In a metronome, toothed rows lift this lever's finger and let it drop, so that a hammer strikes a bell. Positions are from the pivot's axis.

- Pivot: a steel rod, 4 mm in diameter, along which the lever is carried from row to row. Clips hold it, 1.3 mm to the right of the finger's middle plane and 13.35 mm to the left. They are 7 mm across, and their openings, 2.7 mm wide, face down.
- Finger: touches the rows 30.7 mm forward and 18.2 mm down. Teeth lift it 1.6 mm, square to that arm.
- Rows: 2.5 mm wide, side by side. The finger must not catch the next row's teeth, but must climb over them when shifted.
- Hammer wire: 1 mm bronze, hanging down from 5 mm under the axis, its end flattened to 2 × 0.4 mm. The head, 46 mm down, must be drawn back at least 1.8 mm.
- Return spring: hook of 0.2 mm wire, 10.4 mm forward and 6 mm down.
- 50,000 a year.

The finger's arm is √(30.7² + 18.2²) = 35.7 mm long, so a lift of 1.6 mm draws the head back 1.6 × 46/35.7 = 2.06 mm. That is enough, with little to spare.

The hard part is to stay in one row. The hub uses the whole room between the clips less 0.1 mm at each end, which makes the bore 14.45 mm long. Reamed to 4.1 mm, such a bore lets the finger lean 0.1 × 35.7/14.45 = 0.25 mm. The finger is 2.2 mm thick and narrows over its last 2 mm to 0.4 mm. At the height of the teeth's tips it is 1.84 mm wide, which leaves 1.25 − 0.92 = 0.33 mm to the next row. That lean and 0.1 mm of end play add up to 0.35 mm, so at worst the finger catches the next row's teeth by 0.02 mm. I therefore ream the bore to 4.05 mm: the lean is then 0.05 × 35.7/14.45 = 0.12 mm, which leaves 0.11 mm free. That is still to be tested. The same point lets it climb sideways.

I mould it in nylon, which is tough and runs quietly on steel. The wire lies in the mould, and a 3.4 mm socket closes round its flattened end, so it can neither turn nor pull out. The socket reaches 0.4 mm past the right clip's face, within the clip's opening. A small lug with a 1.6 mm hole takes the spring.

The part in CadQuery (millimetres):

```python
"""Hammer lever. Its pointed finger rides on a count wheel and climbs sideways from row to row.

The origin is on the pivot's axis, in the finger's middle plane; +Z is to the right, +Y up and -X forward.
"""

from math import cos, radians, sin, sqrt
import cadquery as cq

Y_KEY, Z_KEY, Y_KNOB, Z_KNOB = 8, 45.5, 14.5, 66
Y_ROD = -41.5
Z_PIVOT = 63
TILT = 10
SHEET, BEND_R = 1.2, 1.2
X_LEFT, X_RIGHT, Y_FRONT, Y_BACK = -7.5, 32, -24, 2.3
TAB_W = 6
Z_HOOK = 22.6
HOOK_HOLE = 1.6
ARBOR_D = 4
PLAY = 0.1
CLIP_W = 0.65
MODULE = 0.5
GEAR_TEETH = 72
PINION_TEETH = 10
CENTRES = MODULE * (GEAR_TEETH + PINION_TEETH) / 2 - 0.1  # the load opens them by the play of the pivots
ESCAPE_R = 18
TIP_GAP = 1.6
STEP = 2.5
X_FINGER = 9
COUNT_ROOT = 11.4
FINGER_AT = 118
FINGER_T, LEVER_D, SOCKET_D, SOCKET_L, SOCKET_DEEP = 2.2, 7, 3.4, 10, 5
LEVER_L, LEVER_BORE = X_FINGER - X_LEFT - STEP - CLIP_W, ARBOR_D + PLAY / 2
WIRE_D = 1
ANCHOR_L = 1.5
HEAD_D = 6
Z_HEAD = 20
X_BELL = X_FINGER + 1.5 * STEP
PIVOT = cq.Plane((0, Y_ROD, Z_PIVOT), (1, 0, 0), (0, -cos(radians(TILT)), sin(radians(TILT))))


def behind(back, up):
    """(y, z) in the metronome of a point so far behind and above the pendulum's pivot, along its shaft and square to it."""
    return PIVOT.toWorldCoords((0, up, -back)).toTuple()[1:]


KEY = PIVOT.toLocalCoords(cq.Vector(0, Y_KEY, Z_KEY))
PALLET_AT = -KEY.z - sqrt(CENTRES ** 2 - (KEY.y + TIP_GAP + ESCAPE_R) ** 2)
Y_ESCAPE, Z_ESCAPE = behind(PALLET_AT, -TIP_GAP - ESCAPE_R)
X_TABS = (X_RIGHT - BEND_R - 0.3 - TAB_W / 2, X_BELL)
Y_TABS = (Y_FRONT - BEND_R - SHEET / 2, Y_BACK + BEND_R + SHEET / 2)
HAMMER_SPRING = (X_TABS[1], Y_TABS[1], Z_HOOK), (X_FINGER, Y_TABS[1], Z_KNOB - 6)  # its two hooks, on the frame and on the lever
WIRE_L = Z_KNOB - SOCKET_L + SOCKET_DEEP - Z_HEAD + HEAD_D / 2
WIRE_IN_LEVER = cq.Location(cq.Plane.named("XZ", origin=(0, SOCKET_DEEP - SOCKET_L, 0)))


def make_hammer_wire():  # springs on past the rest position, so that the head strikes and comes clear
    return (
        cq.Workplane("XY")
        .rect(2 * WIRE_D, 0.4 * WIRE_D)  # flattened to anchor it in the lever
        .extrude(ANCHOR_L)
        .faces(">Z").workplane()
        .rect(2 * WIRE_D, 0.4 * WIRE_D)
        .workplane(offset=1.2 * WIRE_D)
        .circle(WIRE_D / 2)
        .loft()
        .faces(">Z").workplane()
        .circle(WIRE_D / 2)
        .extrude(WIRE_L - ANCHOR_L - 1.2 * WIRE_D)
    )


finger = (
    cq.Location((Y_ESCAPE - Y_KNOB, Z_ESCAPE - Z_KNOB, 0))
    * cq.Location((0, 0, 0), (0, 0, 1), FINGER_AT - 90)
    * cq.Location((0, COUNT_ROOT, 0))
)
knee = [(finger * cq.Location((x, y, 0))).toTuple()[0][:2] for x, y in ((0, 5.4), (0, 2), (2.2, 2), (3.2, 2.6))]
eye = HAMMER_SPRING[1][1] - Y_KNOB, HAMMER_SPRING[1][2] - Z_KNOB

tip = (
    cq.Workplane("XZ", origin=(0, 2, 0))
    .moveTo(2.2 / 2, 0).rect(2.2, FINGER_T)
    .workplane(offset=2)
    .moveTo(0.3 / 2, 0).rect(0.3, 0.4)
    .loft()
)
hub = (
    cq.Workplane("XZ")
    .polyline([
        (0, PLAY - LEVER_L),
        (LEVER_D / 2 - 0.2, PLAY - LEVER_L),
        (LEVER_D / 2, 0),
        (LEVER_D / 2, FINGER_T / 2 + PLAY),
        (0, FINGER_T / 2 + PLAY),
    ])
    .close()
    .revolve(360, (0, 0, 0), (0, 1, 0))
)
socket = (  # moulded over the hammer's wire
    cq.Workplane("XZ", origin=(0, 0.5 - LEVER_D / 2, 0))
    .circle(SOCKET_D / 2)
    .extrude(SOCKET_L - LEVER_D / 2 + 0.5)
)
bore = cq.Workplane("XY").circle(LEVER_BORE / 2).extrude(2 * LEVER_L, both=True)

lever = (
    cq.Workplane("XY")
    .polyline([*knee, (0, -2.5), (0, 2.5)])
    .close()
    .extrude(FINGER_T / 2, both=True)
    .union(cq.Workplane("XY").moveTo(*eye).circle(2.2).extrude(FINGER_T / 2, both=True))
    .cut(cq.Workplane("XY").moveTo(*eye).circle(HOOK_HOLE / 2).extrude(FINGER_T, both=True))
    .union(tip.val().moved(finger))
    .union(hub)
    .union(socket)
    .cut(make_hammer_wire().val().moved(WIRE_IN_LEVER))
    .cut(bore)  # reamed, to keep the finger's lean small
)

result = lever
```
